Fingertips need something to pull when they open the back of a desk clock. The grip sits at the centre of a steel cover, 0.8 mm thick and domed outward to a radius of 190 mm, which may be pierced to suit. Behind the cover 4 mm is free before the clock's movement. The pull is up to 25 N, straight out, a few times a year, and the grip must neither loosen nor twist. It is fixed after the cover has been plated, so heat is ruled out. It is handled bare, indoors, and may contrast in colour with the grey cover. The yearly need is 20,000.

A blade standing on edge gives thumb and finger two flat sides to pinch. I make it 26 mm long and 5.5 mm high at the middle, falling to 1.5 mm at rounded ends. Its foot follows the dome, so no gap shows.

Riveting needs no heat and holds for good. Two lugs, 3 x 1.2 mm and 14 mm apart, pass through slots and are headed inside. Being two, they stop the tab from twisting. Their 7.2 mm² carry 25 N at 3.5 MPa. The heads are 0.7 mm high, well inside the free 4 mm, and spread to 3.8 x 2 mm.

C260 brass is soft enough to head without cracking. The blank is stamped from 1.2 mm sheet and tumbled, which takes the edges off for the fingers. It stays bare, as a brass accent.

The part in FreeCAD (millimetres):

```python
"""Pull tab, as riveted. The origin lies 19 mm inward from the top of the cover's dome, and the blade stands out toward -Y."""

from math import sqrt

import FreeCAD as App
import Part
from FreeCAD import Vector

SHEET = 0.8  # the cover's thickness
COVER_DEPTH = 19
CROWN_R = 190
TAB_L = 26
TAB_H = 5.5
TAB_T = 1.2
TAB_END = 1.5
LUG_PITCH = 14
LUG_W = 3
LUG_SPREAD = 0.8
LUG_HEAD = 0.7


def crown_z(r):
    """Height of the cover's outside at a radius."""
    return CROWN_R - COVER_DEPTH - sqrt(CROWN_R**2 - r**2)


LUG_ROOT = crown_z((LUG_PITCH + LUG_W) / 2) + SHEET  # where the lugs leave the cover's inside


def tab_blank(lug_tail):
    """The tab as stamped: its foot follows the crown, and its lugs stand lug_tail proud inside."""
    foot = crown_z(TAB_L / 2)
    lug_l = COVER_DEPTH + LUG_ROOT + lug_tail
    z = -TAB_T / 2
    a = Vector(-TAB_L / 2, foot, z)
    b = Vector(TAB_L / 2, foot, z)
    c = Vector(TAB_L / 2, foot - TAB_END, z)
    d = Vector(-TAB_L / 2, foot - TAB_END, z)
    outline = Part.Wire([
        Part.Arc(a, Vector(0, -COVER_DEPTH, z), b).toShape(),
        Part.LineSegment(b, c).toShape(),
        Part.Arc(c, Vector(0, -COVER_DEPTH - TAB_H, z), d).toShape(),
        Part.LineSegment(d, a).toShape(),
    ])
    blank = Part.Face(outline).extrude(Vector(0, 0, TAB_T))
    corners = [
        e for e in blank.Edges
        if e.BoundBox.ZLength > TAB_T / 2 and e.CenterOfMass.y < foot - TAB_END / 2
    ]
    blank = blank.makeFillet(TAB_END / 2, corners)
    lugs = [
        Part.makeBox(LUG_W, lug_l, TAB_T, Vector(x - LUG_W / 2, -COVER_DEPTH, z))
        for x in (-LUG_PITCH / 2, LUG_PITCH / 2)
    ]
    return blank.fuse(lugs).removeSplitter()


head_w = LUG_W + LUG_SPREAD
head_t = TAB_T + LUG_SPREAD
heads = [  # riveted heads
    Part.makeBox(head_w, LUG_HEAD, head_t, Vector(x - head_w / 2, LUG_ROOT, -head_t / 2))
    for x in (-LUG_PITCH / 2, LUG_PITCH / 2)
]
tab = tab_blank(0).fuse(heads).removeSplitter()

result = tab
Part.show(result)
```
